We need 60 right-hand side walls a year for a robot's column, one for each robot. The column is 340 mm square outside and built of four walls. Measured from its axis, the front wall's rear face is 147 mm forward and the column's rear face 170 mm back; this wall closes the side between them, and the rear wall fits inside it. It is 1153 mm high up to a lid, which is held by M5 screws 110 mm in front of and behind the axis. A cable gland, M25 × 1.5, enters 40 mm in front of the axis, 1064 mm above the wall's lower end. The robot pulls upward with 15 kN, 745 mm in front of the axis.

The pull bends the column with 15 kN × 745 mm = 11.2 kN m, and this wall is one of the two webs that take it. A 340 mm square box with 12 mm walls has a section modulus of 1.66 million mm³, so the stress is about 7 MPa. The wide box is there for stiffness, and plain S235 does.

The wall runs from the front plate to the rear face: 317 mm wide, 1153 mm high, laser-cut. Its 12 mm also suit the threads. An M5 hole in the top end keeps 3.5 mm of steel on each side, so the lid needs no brackets, and the gland's M25 × 1.5 hole has eight turns of thread, so it needs no nut inside. These holes are tapped once the column is welded. The two long outer edges are broken by 0.5 mm.

The part in CadQuery (millimetres):

```python
"""Column right, drawn lying flat: x runs rearward from the column's axis, y up from the wall's lower end, and z = 0 is the outer face."""

import cadquery as cq

PITCH = {3: 0.5, 4: 0.7, 5: 0.8, 6: 1, 8: 1.25, 10: 1.5, 12: 1.75, 16: 2, 20: 2.5}
EDGE_BREAK = 0.5                # on the wall's two long outer edges
DECK_Z = 1095
DECK_T = 25
COLUMN_W = 340
COLUMN_T = 12
COLUMN_Z, COLUMN_TOP, COLUMN_LID_T = DECK_Z + DECK_T, 2285, 6
COLUMN_FRONT_T, COLUMN_LOW = 23, COLUMN_Z + 6       # the walls end above the deck: the column stands on its foot alone
COLUMN_L = COLUMN_TOP - COLUMN_LID_T - COLUMN_LOW
COLUMN_LID_SCREWS = [(s * (COLUMN_W - COLUMN_T) / 2, y) for s in (1, -1) for y in (-110, 110)]
LEG_GLAND_M = 25
SIDE_GLAND = (-40, 2190)


def core_d(m):
    return round(m - PITCH[m], 1)


def tapped(plane, spots, m, depth):
    """A blind thread, drilled three pitches deeper."""
    holes = cq.Workplane(plane).pushPoints(spots)
    thread = holes.circle(m / 2).extrude(depth)
    core = cq.Workplane(plane).pushPoints(spots).circle(core_d(m) / 2).extrude(depth + 3 * PITCH[m])
    return thread.union(core)


wall = (
    cq.Workplane("XY", origin=(COLUMN_FRONT_T - COLUMN_W / 2, 0, -COLUMN_T))
    .box(COLUMN_W - COLUMN_FRONT_T, COLUMN_L, COLUMN_T, centered=False)
    .faces(">Z").edges("|Y").chamfer(EDGE_BREAK)
)

lid_end = cq.Plane(origin=(0, COLUMN_L, 0), xDir=(1, 0, 0), normal=(0, -1, 0))
wall = wall.cut(tapped(lid_end, [(y, -COLUMN_T / 2) for _, y in COLUMN_LID_SCREWS[:2]], 5, 12))

y, z = SIDE_GLAND
result = (
    wall.faces(">Z")
    .workplane(origin=(y, z - COLUMN_LOW, 0))
    .hole(LEG_GLAND_M)
)
```
